This frame carries the eye and brow works of a talking head. Datum: midway between the eyes, on their tilt axis; b is back, u is up, in mm.

1. It stands between plates 56 apart. Both meet it at b 46, with 3 mm dowels at u 59.5 and 80.5 and screws at u 66.5 and 73.5.
2. It grips a 3 mm eye shaft at the datum, between knuckles 4.4 apart, and a 3 mm brow pin at b 22, u 28, between arms 6.5 apart.
3. Two servos, 23 x 12, 0.23 N m at stall, have shafts at b 15, u 49 (facing left) and b 29, u 64 (facing right). Their leads stay on.
4. The skull screws on at b −9.5, u 13 and −8.
5. A regulator sits at b 51, u 66.5, with holes 33 apart.
6. Three wire bundles need tie points: left b 68, u 71 and right b 62, u 81, both 30.5 from the middle; middle b 47, u 29. At the height of the outer two, the plates end at b 62 (left) and b 56 (right).
7. 100 a year, indoors.

Bores, windows and tongues point in many directions, and only 100 are needed, so I print it in PA12 powder. It lies on its side, with the bores upright, and the seats for shaft, pin and dowels are reamed in a jig. At 2.92 mm they grip 3 mm steel.

A spine 6 mm thick fits between the brow arms and takes both servos. It thins to 4 mm at the eye shaft, to fit between the knuckles. A crossbar 10 mm deep joins the plates and carries the regulator.

The servos must pass with their leads on. One window is 4.5 mm lower than the servo needs and has a notch for the lead, so the servo goes in low and is lifted to its screws. The other window is open at the top. Three tongues, 2.5 mm thick, have a lip at the end that keeps each cable tie on.

The model, in build123d:

```python
"""Eye frame. The origin lies 80 mm behind the brief's datum, at its height: y = b - 80, z = u, and x points to the head's left."""

from build123d import *

EYE_Y = -80
DOWN = (0, 0, -1)
LEFT = (1, 0, 0)
RIGHT = (-1, 0, 0)
BACK = (0, 1, 0)
SIDES = (1, -1)
CUT = Mode.SUBTRACT
PILOT_22, PILOT_29 = 1.75, 2.3  # for thread-forming screws of 2.2 and 2.9
PIN_SEAT = 2.92


def facing(at, z_way, x_way=None):
    return Location(Plane(at, x_dir=x_way, z_dir=z_way))


def block(x0, x1, y0, y1, z0, z1):
    return Solid.make_box(abs(x1 - x0), abs(y1 - y0), abs(z1 - z0), Plane((min(x0, x1), min(y0, y1), min(z0, z1))))


def peg(d, at, way, length):
    return Solid.make_cylinder(d / 2, length, Plane(at, z_dir=way))


def sunk(place, d, top, depth):
    """A round room or boss on a place's axis, from top above it to depth under it."""
    return Solid.make_cylinder(d / 2, top + depth, Plane((0, 0, -depth))).moved(place)


def both(shape):
    return [shape, shape.mirror(Plane.YZ)]


def outline(points, radius=0):
    face = Face(Wire.make_polygon([(*p, 0) for p in points]))
    return face.fillet_2d(radius, face.vertices()) if radius else face


def across(points, x0, x1, radius=0):
    """A prism along x on an outline of (y, z) points."""
    return Solid.extrude(Plane.YZ.offset(x0) * outline(points, radius), (x1 - x0, 0, 0))


def ahead_of(points, y0, y1, radius=0):
    """A prism along y on an outline of (x, z) points."""
    return Solid.extrude(Plane.XZ.offset(-y0) * outline(points, radius), (0, y1 - y0, 0))


MICRO = dict(name="Micro servo", case=(-17, 6), half=6, bottom=-17, tab=2, deck=6, boss=(11.6, 9.5), ears=4.75, holes=[(-19.5, 0), (8.5, 0)], hole=2.3,
             spline=(4.8, 21, 13), screw=2, rating=(0.07, 0.23, 600), amps=0.7, core=1)
SERVO_PLAY, LEAD_NOTCH = 0.2, (2.5, 4.2)  # round a case in its window; depth and width of the notch that passes a lead
PLATE_X = 28
EYE_FRAME_Y = -34
EYE_FRAME_SCREWS, EYE_FRAME_DOWELS = ([(EYE_FRAME_Y, z) for z in pair] for pair in ((66.5, 73.5), (59.5, 80.5)))
LUG_T = 8
REGULATOR_EARS = 16.5


def frame_holes(screws, dowels):
    """In both ends of a frame that stands between the plates."""
    return [peg(d, (s * PLATE_X, *at), (-s, 0, 0), LUG_T + 1) for s in SIDES for d, spots in ((PILOT_29, screws), (PIN_SEAT, dowels)) for at in spots]


EYE_AXIS = (EYE_Y, 0)
SPINE = 3
KNUCKLE = 2
NOSE_Y, NOSE_SCREWS = -89.5, (13, -8)
EYE_PITCH_SHAFT, BROW_SHAFT, BROW_PIVOT = (-65, 49), (-51, 64), (-58, 28)
KEYHOLE = 4.5  # the eye pitch servo goes in so much lower, with its lead in a notch, and is then lifted to its holes
CROSSBAR = (EYE_FRAME_Y - 5, EYE_FRAME_Y + 5, 55.5, 77)
REGULATOR = facing((0, CROSSBAR[1], EYE_FRAME_SCREWS[0][1]), BACK, LEFT)
TONGUE_T, TONGUE_ROOT, TIE_X = 2.5, 5.5, 30.5
BUNDLE_SEAT, BUNDLE_SIZE = facing((TIE_X, -12, 71.3), LEFT, BACK), (4, 14.2)
SUPPLY_SEAT, SUPPLY_SIZE = facing((-TIE_X, -18, 81), RIGHT, BACK), (2, 5.2)
FACE_SEAT, FACE_SIZE = facing((0, -33, 29), DOWN, BACK), (4, 5.4)


def tie_tongue(seat, wide):
    """A lip at its end keeps the tie on."""
    return ahead_of([(0, -TONGUE_ROOT), (0, 3), (-TONGUE_T - 1, 3), (-TONGUE_T - 1, 1.5), (-TONGUE_T, 1.5), (-TONGUE_T, -TONGUE_ROOT)], -wide / 2, wide / 2).moved(seat)


front, rear, low, high = CROSSBAR
spine = [(-82, 12), (-77, 12), (-70, 22), (-46, 23), (-35, 40), (rear, low), (rear, high), (front, high), (-45, 73), (-68, 73), (-75, 69), (-82, 46)]
(x0, x1), half, (deep, wide) = MICRO["case"], MICRO["half"] + SERVO_PLAY, LEAD_NOTCH
with BuildPart() as p:
    add([across(spine, -SPINE, SPINE, 1.5), across([(front, low), (rear, low), (rear, high), (front, high)], -PLATE_X, PLATE_X, 1)])
    add(both(across([(front, low), (rear, low), (rear, EYE_FRAME_DOWELS[1][1] + 4), (front, EYE_FRAME_DOWELS[1][1] + 4)], PLATE_X - LUG_T, PLATE_X, 1)))
    add(across([(NOSE_Y, -12), (-81, -12), (-79.5, -6), (-75.5, -2), (-75.5, 3), (-77, 14), (-81, 18), (NOSE_Y, 17)], -KNUCKLE, KNUCKLE, 1))
    add([peg(7.4, (0, NOSE_Y, z), BACK, 8.6) for z in NOSE_SCREWS])
    for s, seat, (_, broad) in ((1, BUNDLE_SEAT, BUNDLE_SIZE), (-1, SUPPLY_SEAT, SUPPLY_SIZE)):
        _, y, z = seat.position
        add([tie_tongue(seat, broad), block(s * (TIE_X - TONGUE_ROOT), s * PLATE_X, rear, y, z - broad / 2, z + broad / 2)])
    _, y, z = FACE_SEAT.position
    add([tie_tongue(FACE_SEAT, FACE_SIZE[1]), across([(y, z + 3), (y, low - 10), (-42, z + 6), (y - TONGUE_T, z + 3)], -FACE_SIZE[1] / 2, FACE_SIZE[1] / 2)])
    add([peg(PILOT_29, (0, NOSE_Y, z), BACK, 8.6) for z in NOSE_SCREWS] + [sunk(REGULATOR * Pos(s * REGULATOR_EARS, 0), PILOT_29, 0, rear - front) for s in SIDES], mode=CUT)
    add([*frame_holes(EYE_FRAME_SCREWS, EYE_FRAME_DOWELS), *(peg(PIN_SEAT, (-5, *at), LEFT, 10) for at in (EYE_AXIS, BROW_PIVOT))], mode=CUT)
    for (y, z), way, under, over in ((EYE_PITCH_SHAFT, 1, KEYHOLE, 0), (BROW_SHAFT, -1, 0, 10)):  # the brow's servo drops in from above
        add(block(-5, 5, y - way * (x1 + SERVO_PLAY), y - way * (x0 - SERVO_PLAY), z - half - under, z + half + over), mode=CUT)
        add([peg(PILOT_22, (-5, y - way * x, z), LEFT, 10) for x, _ in MICRO["holes"]], mode=CUT)
    y, z = EYE_PITCH_SHAFT[0] - x1, EYE_PITCH_SHAFT[1] - KEYHOLE
    add(block(-5, 5, y - SERVO_PLAY - deep, y, z - wide / 2, z + wide / 2), mode=CUT)

result = p.part
```
